A cap is needed for the end of a little finger on an exoskeleton for the right hand, 20 a year. It continues a link 13 mm across, from which a spigot stands 10.2 mm wide and 3 mm long, with a flat 4.1 mm from the axis on the thumb's side. Two cords come out of the spigot's face, 3.4 mm above and below the axis, each with a stopper knot that needs room. The knots must be reachable for tying and changing after the cap is fixed for good. The cap touches objects and people but carries no cord force, and may be up to 20 mm long.

Since the cap stays on, the knots have to be reached through it. A slot in its back, 6.5 x 3.6 mm, opens 0.5 mm past the spigot's end, right over them. The back is the side that doesn't touch what the hand holds.

The outside starts at 13 mm, flush with the link, and closes in a smooth dome 15 mm long. The hollow runs to 10.5 mm, which leaves 7.5 mm behind the spigot for the knots and a solid nose for knocks.

The socket is 10.6 mm wide, so glue has 0.2 mm all round, and the rim is 1.2 mm thick. A key inside meets the spigot's flat, so the window can only face the back.

Sintered PA12 suits a closed dome with a hollow and a key. I print it dome down, where the surface comes smoother.

The part in CadQuery (millimetres):

```python
"""Little tip."""

import math
import cadquery as cq

diameter, tip = 13, 15
CAP_SPIGOT_L, CAP_WALL, CAP_FLAT, CAP_WINDOW, BOND_LINE = 3, 1.4, 1, (6.5, 3.6), 0.2

r = diameter / 2
seat_r = r - CAP_WALL + BOND_LINE
cap = (
    cq.Workplane("XY")
    .moveTo(0, r)
    .spline(
        [(0.45 * tip, 0.93 * r), (0.82 * tip, 0.62 * r), (tip, 0)],
        tangents=[(1, 0), (0, -1)],
        includeCurrent=True,
    )
    .lineTo(0.7 * tip, 0)
    .lineTo(0.7 * tip, r / 3)
    .lineTo(CAP_SPIGOT_L + 2, seat_r - 0.3)
    .lineTo(CAP_SPIGOT_L + 0.3, seat_r)
    .lineTo(0, seat_r)
    .close()
    .revolve(360, (0, 0, 0), (1, 0, 0))
)

# the key on the spigot's flat
key_r = seat_r + CAP_WALL / 4
key_y = seat_r - CAP_FLAT
key_z = math.sqrt(key_r**2 - key_y**2)
key = (
    cq.Workplane("YZ")
    .moveTo(key_y, -key_z)
    .threePointArc((key_r, 0), (key_y, key_z))
    .close()
    .extrude(CAP_SPIGOT_L)
)

# the cords are knotted and changed through this window in its back
window = (
    cq.Workplane("XY")
    .center(CAP_SPIGOT_L + 0.5 + CAP_WINDOW[0] / 2, 0)
    .slot2D(*CAP_WINDOW)
    .extrude(r)
)

result = cap.union(key).cut(window)
```
